Two load rails on a robot's deck must stand at least 4 mm off the painted surface, so that water and grit wash out, and this part sits at each of their six screws. The rail is 30 mm profile with an 8.2 mm slot in its underside. An M6 x 40 screw seats 21 mm above that underside and runs into a closed steel nut in the deck, whose thread lies from 5 to 14.5 mm below the deck's top. The payload presses with up to 1,000 N at one screw. That makes 240 pieces a year, all outdoors.

The screw settles the height. It reaches 19 mm below the rail, so a 6 mm spacer puts its tip 13 mm below the deck's top: about 8 mm of thread is used, and 1.5 mm is left before the screw bottoms in the closed nut.

The diameter is 24 mm, so the ring bridges the 8.2 mm slot and bears on the rail's lips at both sides. Beside the slot 242 mm² of its face touch the rail, and 1,000 N gives only 4.1 MPa. The hole is 6.6 mm.

It is turned from 6061 bar and parted off, with a small lead-in on both outer edges so that they do not cut the paint. Aluminium does not rust between the rail and the deck. Both faces are alike, so it cannot be fitted the wrong way up.

The model, in CadQuery:

```python
"""Rail spacer."""

import cadquery as cq

CLEAR = {2.5: 2.9, 3: 3.4, 4: 4.5, 5: 5.5, 6: 6.6, 8: 9}
SPACER_D = 24
SPACER_H = 6
LEAD = 0.3  # a lead-in on each outer edge

spacer = (
    cq.Workplane("XY")
    .circle(SPACER_D / 2)
    .extrude(SPACER_H)
    .faces("<Z or >Z")
    .edges()
    .chamfer(LEAD)
    .faces(">Z")
    .workplane(origin=(0, 0, SPACER_H))
    .hole(CLEAR[6])
)

result = spacer
```
